- Job: guide one of the two vertical tubes that raise a patient hoist.
- Tube: 55 mm outside, ground and hard-chromed, sliding at up to 30 mm/s over 780 mm.
- Housing: a 65 mm bore in a plate, 15 mm thick at the lower guide and 20 mm at the upper. One design serves both.
- The two guides lie 405 mm apart, and the two tubes 160 mm between centres. The patient hangs 907 mm to the side of the tubes.
- Side load on each bush: about 2000 N with a 150 kg patient and the boom.
- The tube must not bind, yet the hook should not wander by more than 1 mm through play.
- Indoors, greased at service. The tube's drag must not carry the bush out downward.
- 80 a year.

A sliding bush under a steady side load at low speed suits phosphor bronze. I turn it from cored bar, which saves boring out the middle, and cut seat and bore in one chucking so that they are concentric.

The body is 30 mm long under a 5 mm flange. Less the bore's chamfers, 33 mm bears on the tube: 2000 / (55 x 33) = 1.1 MPa, a light pressure for bronze. The body reaches through either plate thickness.

The seat is 65.05 mm for a press fit in the 65 mm bore. The 74 mm flange rests on top of the plate and stops the bush from being dragged down. The bore is turned to 55.0 mm. Once both bushes are pressed into their plate, they are bored out in one setting, 160 mm apart, to 0.05 to 0.07 mm over the plated tube. Over 405 mm between guides that lets the hook dip at most 0.07 x 907 / 405 = 0.16 mm. Sideways the play counts for more, as the tubes are only 160 mm apart: the boom can swing the hook at most 2 x 0.07 x 907 / 160 = 0.79 mm in all, within the 1 mm limit. A bore turned to 55.3 mm and left so would save the second boring, but pressing in and the tube's chrome would leave about 0.2 mm of play, and the hook would swing 0.2 x 907 / 160 = 1.1 mm each way, 2.3 mm in all. Chamfers of 1 mm start the bush in its seat and the tube in the bore.

The model, in OpenSCAD:

```openscad
// Hoist bush.

$fn = 96;

HOIST_TUBE_D = 55;
HOIST_BUSH_D = 65;

// A turned body about z from [diameter, from, to] steps, with its end edges broken.
module lathe(steps, bore, edge) {
    skin = [for (s = steps) for (z = [s[1], s[2]]) [s[0] / 2, z]];
    last = len(skin) - 1;
    r0 = skin[0][0];
    z0 = skin[0][1];
    r1 = skin[last][0];
    z1 = skin[last][1];
    r = bore / 2;

    rotate_extrude()
        polygon([
            [r0 - edge, z0], [r0, z0 + edge],
            for (i = [1 : last - 1]) skin[i],
            [r1, z1 - edge], [r1 - edge, z1],
            [r + edge, z1], [r, z1 - edge],
            [r, z0 + edge], [r + edge, z0]
        ]);
}

// The bore is drawn as turned; after pressing it is bored out in the plate, to 0.05 to 0.07 over the plated tube
lathe([[HOIST_BUSH_D + 0.05, -30, 0], [74, 0, 5]], bore = HOIST_TUBE_D, edge = 1);
```
